The knee of a walking robot's right leg needs a housing that holds the joint and its worm drive on the end of the thigh, three a year. From the middle of the knee axis, which runs fore and aft, the knee shaft's two flanged 10 x 19 x 5 bearings have their centres 18.5 mm to either side, the worm's axis lies 27 mm below and points outward along the thigh, and the thigh's flat pad is 20 mm in front, with M4 threads 23.5 and 37 mm below the axis and 3 mm dowels 30 mm below, all 12.5 mm to either side, and between them an upright slot of 18 x 14 mm with its middle 29 mm below. The worm unit enters from outside on a 20 mm spigot with four M3 screws on a 26 mm circle and seats 19.7 mm out; its tail runs in an 11 mm flanged bearing opposite. The bracket of the joint's angle sensor stands on the rear face, on two M3 screws 16 mm above the axis and 9.5 mm to either side. The bronze wheel is 41 mm across, the joint peaks at 8 N m, the worm then thrusts with 427 N, and grit gets in.

Knee shaft and worm cross at right angles, 27 mm apart, and that distance sets the tooth contact. Both pairs of seats therefore belong in one piece: 40 x 40 x 3 mm 6061 tube, milled from four sides.

The outer side is faced to 19.7 mm over its whole width, which gives the worm unit a seat square to its bore. The 427 N thrust passes into this face and its four screws. Opposite are the tail bearing's seat and four 6.5 mm holes through which those screws go in.

The wall facing away from the thigh is cut out from 19.5 mm below the axis, 32.6 mm wide. That just clears the heads of the four M4 screws, which are driven from inside into the thigh. The dowel holes are 3.1 mm, a slip fit.

A slot of 18 x 14 mm beside the worm and the tube's open lower end let grit out.

The part in OpenSCAD (millimetres):

```openscad
// Right knee housing, from the middle of the knee axis: x points up, z to the rear along that axis, and -y outward along the thigh.

$fn = 96;
eps = 0.01;

CLEAR_3 = 3.4;
CLEAR_4 = 4.5;
HEAD_WAY_3 = 6.5;
LEAD_IN = 0.3;
BOX = 40;
BOX_WALL = 3;
OUTSIDE = BOX / 2;
INSIDE = BOX / 2 - BOX_WALL;
SPOT_FACE = 0.3;
MOTOR_FACE = OUTSIDE - SPOT_FACE;
EAR_END = 20;
EAR_WIDTH = 28;
EAR_CORNER = 6;
EAR_BLEND = 4;
KNEE_ROOT = 13.5;
KNEE_BACK = 42;
WORM_NOTCH = 32.6;
WORM_NOTCH_AT = 19.5;
WORM_NOTCH_CORNER = 3.5;
KNEE_WINDOW = [18, 14];
KNEE_WINDOW_AT = 29;
JOINT_BEARING_OUTSIDE = 19;
SMALL_BEARING_OUTSIDE = 11;
JOINT_SEAT = JOINT_BEARING_OUTSIDE - 0.005;
SMALL_SEAT = SMALL_BEARING_OUTSIDE - 0.012;
DOWEL_SLIP = 3.1;
WORM_MODULE = 1.25;
WORM_WHEEL_TEETH = 30;
WORM_PITCH_D = 16.5;
WORM_CENTRES = (WORM_PITCH_D + WORM_MODULE * WORM_WHEEL_TEETH) / 2;
LANTERN_SEAT = 20;
MOTOR_PCD = 26;
BRACKET_SCREWS = [[16, -9.5], [16, 9.5]];
PAD_SCREWS = [for (along = [-12.5, 12.5], below = [23.5, 37]) [along, below]];
PAD_DOWELS = [for (along = [-12.5, 12.5]) [along, 30]];
FLIP = [180, 0, 0];
TO_Y = [-90, 0, 0];

function polar(radius, degrees) = [radius * cos(degrees), radius * sin(degrees)];

function bolt_circle(pcd) = [for (angle = [45, 135, 225, 315]) polar(pcd / 2, angle)];

// A cutter through the wall from z0 to z1.
module bore(d, z0, z1) {
    translate([0, 0, z0 - eps])
        cylinder(d = d, h = z1 - z0 + 2 * eps);
}

// A bore down from the origin, with its lead-in.
module seat(d, depth) {
    bore(d, -depth, 0);
    translate([0, 0, -LEAD_IN])
        cylinder(r1 = d / 2, r2 = d / 2 + LEAD_IN + eps, h = LEAD_IN + eps);
}

module rounded_rectangle(size, r) {
    offset(r = r) offset(delta = -r) square(size);
}

module fork_plan(back, root) {
    offset(r = -EAR_BLEND) offset(delta = EAR_BLEND) {
        translate([-back, -BOX / 2])
            square([back - root, BOX]);
        translate([-back, -EAR_WIDTH / 2])
            rounded_rectangle([back + EAR_END, EAR_WIDTH], EAR_CORNER);
    }
}

// Square tube, cut back to two ears that carry the joint's bearings.
module fork(back, root) {
    difference() {
        linear_extrude(BOX, center = true)
            fork_plan(back, root);
        translate([-back - 1, -INSIDE, -INSIDE])
            cube([back + EAR_END + 2, 2 * INSIDE, 2 * INSIDE]);
        for (side = [[0, 0, 0], FLIP])
            rotate(side) translate([0, 0, OUTSIDE])
                seat(JOINT_SEAT, BOX_WALL);
        for (at = BRACKET_SCREWS)
            translate(at) bore(3, INSIDE, OUTSIDE);
    }
}

module left_knee_housing() {
    difference() {
        fork(KNEE_BACK, KNEE_ROOT);

        // spot face for the motor
        translate([-KNEE_BACK - 1, MOTOR_FACE, -OUTSIDE - 1])
            cube([KNEE_BACK + EAR_END + 2, SPOT_FACE + 1, BOX + 2]);

        // worm axis
        translate([-WORM_CENTRES, 0, 0]) rotate(TO_Y) {
            translate([0, 0, MOTOR_FACE])
                seat(LANTERN_SEAT, BOX_WALL);
            rotate(FLIP) translate([0, 0, OUTSIDE])
                seat(SMALL_SEAT, BOX_WALL);
            for (at = bolt_circle(MOTOR_PCD))
                translate(at) {
                    bore(CLEAR_3, INSIDE, OUTSIDE);
                    bore(HEAD_WAY_3, -OUTSIDE, -INSIDE);
                }
        }

        // pad
        for (at = PAD_SCREWS)
            translate([-at[1], at[0]]) bore(CLEAR_4, -OUTSIDE, -INSIDE);
        for (at = PAD_DOWELS)
            translate([-at[1], at[0]]) bore(DOWEL_SLIP, -OUTSIDE, -INSIDE);

        // worm notch
        linear_extrude(OUTSIDE + eps)
            translate([-WORM_NOTCH_AT - BOX, -WORM_NOTCH / 2])
                rounded_rectangle([BOX, WORM_NOTCH], WORM_NOTCH_CORNER);

        translate([0, 0, -OUTSIDE - eps]) linear_extrude(OUTSIDE + eps) {
            difference() {
                translate([0, -BOX / 2]) square([EAR_END + eps, BOX]);
                circle(d = EAR_WIDTH); // the front ear, on the thigh's side, is round
            }
            translate([-KNEE_WINDOW_AT, 0])
                hull()
                    for (side = [-1, 1])
                        translate([side * (KNEE_WINDOW[0] - KNEE_WINDOW[1]) / 2, 0])
                            circle(d = KNEE_WINDOW[1]);
        }
    }
}

mirror([0, 1, 0]) left_knee_housing();
```
